A gloved hand opens and shuts a laboratory gas valve with this knob, about ten times a day. Heights are from the lower face of the brass insert that joins it to the shaft.

- Insert: 18 mm diameter, 13 mm high, knurled, open to below and fixed in the knob for good.
- Set screw: M5, radial, at 5.5 mm height. Its outer end stands 10.4 mm from the axis and must not catch a glove. A straight 2.5 mm key must reach it from the side.
- Label: a disc 39 mm across and 0.3 mm thick, glued on top and protected from rubbing.
- Torque: normally 1.0 N m, at most 1.5 N m.
- Room: 55 mm across and 34 mm high. The valve's bonnet comes within 6 mm below.
- Mass: at most 50 g without the insert.
- Indoors, -30 to 80 °C.
- 4,000 a year; dedicated tooling for the whole valve is limited to €25,000.

Grip and weight decide this part. At 47.8 mm across, 1.0 N m takes 1.0 / 0.0239 = 42 N at the rim. The volume is about 14.5 cm³: 20 g in phenolic, but some 115 g in steel. Aluminium would pass at 39 g, but its grooves would need cutting. Bakelite, compression moulded over the insert, gets them from the mould.

- **Rim:** 8.3 mm high, with 80 vee grooves about 0.57 mm deep for the glove. They run along the mould's pull.
- **Hub:** 25 mm across above its rounded foot, so 3.5 mm of plastic surrounds the insert there. It holds the rim 13 mm up, which lets a key pass beneath to the screw. The 5.5 mm screw hole is drilled after moulding, and the screw ends about 2 mm inside it.
- **Underside:** a 3 mm deep hollow leaves a 4.4 mm web instead of a thick slab.
- **Top:** a 39.5 × 0.9 mm recess sets the label 0.6 mm below the edge.
- **Release:** 1° of draft; the mould parts at the rim's widest line, 1 mm below the top.

The model, in CadQuery:

```python
"""Knob."""

from math import radians, tan
import cadquery as cq

EDGE = 0.3
KNOB_D = 47.8
KNOB_H = 21.3
RIM_T = 8.3
HUB_D = 25
KNOB_R = 1
DRAFT = 1
FLUTES, FLUTE_SIDE = 80, 0.8  # vee grooves
WELL_D = 39.5
WELL_DEPTH = 0.9
HOLLOW_D, HOLLOW_DEPTH = 39, 3
INSERT_D, INSERT_L = 18, 13
SET_Z = 5.5
SET_HOLE = 5.5
SET_HOLE_END = 8.5


def drafted(height):
    """What a moulded diameter gains over a height."""
    return 2 * height * tan(radians(DRAFT))


def half_section(*points):
    """The face to revolve about Z, from (diameter, height) corners."""
    return cq.Workplane("XZ").polyline([(d / 2, z) for d, z in points]).close()


drilled = True

under, widest, floor = KNOB_H - RIM_T, KNOB_H - KNOB_R, KNOB_H - WELL_DEPTH
roof, rim_foot = under + HOLLOW_DEPTH, KNOB_D - drafted(widest - under)
rims = (HUB_D, rim_foot, KNOB_D - 2 * KNOB_R)

knob = half_section(
    (0, 0),
    (HUB_D, 0),
    (HUB_D + drafted(roof), roof),
    (HOLLOW_D - drafted(HOLLOW_DEPTH), roof),
    (HOLLOW_D, under),
    (rim_foot, under),
    (KNOB_D, widest),
    (KNOB_D - 2 * KNOB_R, KNOB_H),
    (WELL_D + drafted(WELL_DEPTH), KNOB_H),
    (WELL_D, floor),
    (0, floor),
).revolve(360, (0, 0, 0), (0, 1, 0))

knob = (
    knob.edges("%CIRCLE")
    .filter(
        lambda e: abs(e.Center().z - roof) < EDGE
        or any(abs(2 * e.radius() - d) < 0.01 for d in rims)
    )
    .fillet(KNOB_R)
)

flute = (
    cq.Workplane("XY")
    .box(FLUTE_SIDE, FLUTE_SIDE, 2 * RIM_T)
    .rotate((0, 0, 0), (0, 0, 1), 45)
    .rotate((0, 0, 0), (0, 1, 0), DRAFT)
    .translate((0, 0, widest))
    .val()
)
flutes = (
    cq.Workplane("XY")
    .polarArray(KNOB_D / 2, 0, 360, FLUTES)
    .eachpoint(lambda loc: flute.moved(loc))
)
knob = knob.cut(flutes)

knob = knob.cut(cq.Workplane("XY").circle(INSERT_D / 2).extrude(INSERT_L))
if drilled:
    knob = knob.cut(
        cq.Workplane("XZ", origin=(0, SET_HOLE_END, SET_Z))
        .circle(SET_HOLE / 2)
        .extrude(-HUB_D)
    )

result = knob
```
